Design the housing that carries a ten-sided rotary blade, 28 mm across its corners, and its drive. The steering axis is z, from the mounting face toward the material; the blade's plane is x = 0.

- Mount: 40 mm face, 18 mm pilot 1.5 mm high, three M3 screws on a 12 mm radius, one on the −x axis and one 60° to either side of it.
- Two mitre gears, 17.1 mm in diameter, mesh on the z axis and on a cross axis at z = 16, mounting distance 16 mm. They need grease.
- Blade axis: z = 54.95, parallel to x.
- Each cross shaft has two 5 × 11 × 5 mm bearings. Belt pulleys start at x = 30, on fixed centres.
- The blade's collar reaches x = 8.1, its nut x = −11.3.
- The blade must cut 3 mm deep, so nothing passes z = 65.2.
- 40 N on the blade; 18,000 rpm; 200 a year.

The belt has no tensioner, so the 38.95 mm between the two shafts must be right as machined. The head is milled from one block of 6061, and both shafts' seats are bored in the same set-up.

The nose round the blade's shaft has a 9.5 mm radius. That leaves 4 mm of wall round each bearing and 3.8 mm of blade beyond it, even at the flats. A blind slot in the nose's −y side, 1.5 mm deep, thins the wall to 3.3 mm at the bearing next to the blade. The nose starts at x = 8.5, just clear of the collar, and the material beside the blade on the nut's side is cut away.

The blade's bearings are centred at x = 12.5 and 27.5. With 40 N at x = 0, the nearer one carries 40 × 27.5 / 15 = 73 N. The gear shaft's two bearings sit side by side behind the gear.

An 18 mm bore and a pocket 18.4 mm wide enclose the gears; two M2.5 ports let grease in. The flanks narrow toward the belt. Two M2.5 threads in the belt face hold a cover.

The model, in CadQuery:

```python
"""Rotary head."""

from math import cos, radians, sin, tan
import cadquery as cq

BOND = 0.02
BARREL_D = 39.96  # the round mounting face
PITCH = {2.5: 0.45, 3: 0.5, 4: 0.7, 5: 0.8, 6: 1}
COUNTERBORE = {2.5: 5, 3: 6, 4: 8}
B685 = (5, 11, 5)
HEAD_SCREW_R = 12
HEAD_SCREW_ANGLES = (210, 270, 330)
GEAR_ROOM = 18
GEAR_MOUNT = 16
BELT_CENTRES = 38.95
HEAD_X = (4.5, 30)
HEAD_NOSE_X = 8.5
HEAD_R = 9.5
HEAD_CHIN = 7
HEAD_PLUG_X = 2.5
HEAD_PLUG_Z = (10, 20)
ARBOR_Z = GEAR_MOUNT + BELT_CENTRES
HEAD_STEP = ARBOR_Z - HEAD_R
BELT_SCREW_Z = (29.5, 41.5)
X, Y, Z = cq.Vector(1, 0, 0), cq.Vector(0, 1, 0), cq.Vector(0, 0, 1)


def outward(angle):
    """Away from the z axis, so many degrees from -y toward +x."""
    return cq.Vector(sin(radians(angle)), -cos(radians(angle)), 0)


def drill(at, into, steps):
    """The cutter of a hole, from its (diameter, height) steps; it ends in the drill's 118 degree point."""
    d, bottom = steps[-1]
    points = [(0, steps[0][1]), *[(w / 2, z) for w, z in steps], (0, bottom - d / 2 / tan(radians(59)))]
    cutter = cq.Workplane("XZ").polyline(points).close().revolve(360, (0, 0, 0), (0, 1, 0))
    return cutter.val().moved(cq.Plane(at, normal=-into).location)


def plain(at, into, d, depth):
    return drill(at, into, [(d, 0.5), (d, -depth)])


def tapped(at, into, size, thread, counterbore=None):
    """Drilled two pitches deeper than the thread."""
    d, depth = size - PITCH[size], thread + 2 * PITCH[size]
    if counterbore:
        mouth = [(counterbore[0], 2), (counterbore[0], -counterbore[1]), (size, -counterbore[1])]
    else:
        mouth = [(size, 0.5)]
    return drill(at, into, [*mouth, (size, -thread), (d, -thread), (d, -depth)])


HEAD_PLUGS = [tapped((HEAD_PLUG_X, -18.1, z), Y, 2.5, 11, counterbore=(COUNTERBORE[2.5], 2.5)) for z in HEAD_PLUG_Z]  # grease ports of the mitre gears
ARBOR_BEARING_X = HEAD_NOSE_X + 1.5
CROSS_BEARING_X = HEAD_X[1] - 2 * B685[2]
GEAR_POCKET_X, GEAR_ROOM_L, GEAR_POCKET_L, SIDE_POCKET, VENT_SLOT = GEAR_MOUNT + 0.5, 14, GEAR_MOUNT + 9.2, (22, 20, 10, 22), (12, 48.5, 1.6, 5.5)
HEAD_HOLES = [
    *HEAD_PLUGS,
    *[tapped(outward(a) * HEAD_SCREW_R, Z, 3, 6.5) for a in HEAD_SCREW_ANGLES],
    *[tapped((HEAD_X[1], 0, z), -X, 2.5, 6.5) for z in BELT_SCREW_Z],
    plain((HEAD_X[1], 0, GEAR_MOUNT), -X, 9, HEAD_X[1] - GEAR_MOUNT),
    plain((HEAD_X[1], 0, ARBOR_Z), -X, 9, HEAD_X[1] - HEAD_NOSE_X + 0.5),
]

left, right = HEAD_X
front = (
    cq.Workplane("YZ", origin=(left, 0, 0))
    .moveTo(-20, HEAD_CHIN)
    .lineTo(20, HEAD_CHIN)
    .lineTo(20, 37)
    .lineTo(HEAD_R, 44.5)
    .lineTo(HEAD_R, ARBOR_Z)
    .threePointArc((0, ARBOR_Z + HEAD_R), (-HEAD_R, ARBOR_Z))
    .lineTo(-HEAD_R, 44.5)
    .lineTo(-20, 37)
    .close()
    .extrude(right - left)
    .edges("|X")
    .filter(lambda e: abs(e.Center().z - 44.5) < 0.1)
    .fillet(4.5)
)
head = cq.Workplane("XY").circle(BARREL_D / 2).extrude(32).union(front)

for side in (-1, 1):  # the flanks close in toward the belt
    flank = (
        cq.Workplane("XY", origin=(0, 0, HEAD_CHIN))
        .polyline([(-8.5, side * 20.6), (right, side * 12), (right, side * 25), (-8.5, side * 25)])
        .close()
        .extrude(ARBOR_Z)
    )
    head = head.cut(flank)

blade_room = (
    cq.Workplane("XZ", origin=(0, 25, 0))
    .polyline([(-21, 19.6), (0, 28), (left, 29.5), (left, HEAD_STEP), (HEAD_NOSE_X, HEAD_STEP), (HEAD_NOSE_X, 70), (-21, 70)])
    .close()
    .extrude(50)
    .edges("|Y")
    .filter(lambda e: abs(e.Center().z - 29.5) < 0.1)
    .fillet(3.5)
)
head = head.cut(blade_room)

side_pocket = cq.Workplane("XY").box(SIDE_POCKET[2], 10, SIDE_POCKET[3]).edges("|Y").fillet(3.2)
for side in (-1, 1):
    head = head.cut(side_pocket.translate((SIDE_POCKET[0], side * (HEAD_R + 5), SIDE_POCKET[1])))

vent_slot = (
    cq.Workplane("XZ", origin=(0, 1.5 - HEAD_R, 0))
    .center(*VENT_SLOT[:2])
    .slot2D(VENT_SLOT[3], VENT_SLOT[2], 90)
    .extrude(5)
)
gear_room = cq.Workplane("XY").circle(GEAR_ROOM / 2).extrude(GEAR_ROOM_L)
gear_pocket = (
    cq.Workplane("XY")
    .box(GEAR_POCKET_X, GEAR_ROOM + 0.4, GEAR_POCKET_L, centered=(False, True, False))
    .edges("|Z")
    .fillet(3.2)
)
head = head.cut(vent_slot).cut(gear_room).cut(gear_pocket)

for z, floor in ((GEAR_MOUNT, CROSS_BEARING_X), (ARBOR_Z, ARBOR_BEARING_X)):
    head = head.cut(cq.Workplane("YZ", origin=(floor, 0, z)).circle((B685[1] + BOND) / 2).extrude(right - floor))

for hole in HEAD_HOLES:
    head = head.cut(cq.Workplane(obj=hole))

result = head
```
